Chips and dropped screws chip magnets, so each track segment of our linear motor needs a lid over its magnets. Datum: middle of the magnets' top face.

Twelve magnets, each 9.5 x 30 and 4 high, stand at 12 mm pitch on a steel plate 50 wide and 143.6 long. They are skewed 4°, so the row is 30.6 mm wide. Screw heads of 7 mm diameter sit on the plate at y ±20. The motor's teeth pass 1.0 mm above the magnets at up to 3 m/s, and every tenth of free gap counts. The lid must let the field through. The next segment follows at 144 mm pitch.

Dry hall, 3,000 a year.

The lid has to fit into 1.0 mm and leave most of it as air. I take 0.3 mm foil, which leaves 0.7 mm before glue. Type 304 stainless is practically non-magnetic, so it does not short the poles, and it needs no coating that would use up gap.

The foil is laser-cut and folded into a shallow channel, which needs no press tool. Inside, the channel is 31.4 mm wide, 0.4 mm clear of the skewed magnets on each side. Outside it is 32 mm, which still passes the screw heads by 0.5 mm.

The legs reach 3.5 mm down from the magnets' top and end 0.5 mm above the plate. The lid therefore always rests on the magnets and never on its legs. The length matches the plate at 143.6 mm, so neighbouring lids stay apart.

The model, in CadQuery:

```python
"""Long track skin."""

import cadquery as cq

LONG_TRACK = 144
TRACK_PLAY = 0.4
SKIN_T, SKIN_R, SKIN_W, SKIN_H = 0.3, 0.3, 32, 3.8

length = LONG_TRACK - TRACK_PLAY
tip = SKIN_T - SKIN_H

inside = (
    cq.Workplane("XY", origin=(0, 0, tip))
    .box(length, SKIN_W - 2 * SKIN_T, SKIN_H - SKIN_T, centered=(True, True, False))
    .edges("|X and >Z")
    .fillet(SKIN_R)
)
skin = (
    cq.Workplane("XY", origin=(0, 0, tip))
    .box(length, SKIN_W, SKIN_H, centered=(True, True, False))
    .edges("|X and >Z")
    .fillet(SKIN_R + SKIN_T)
    .cut(inside)
)

result = skin
```
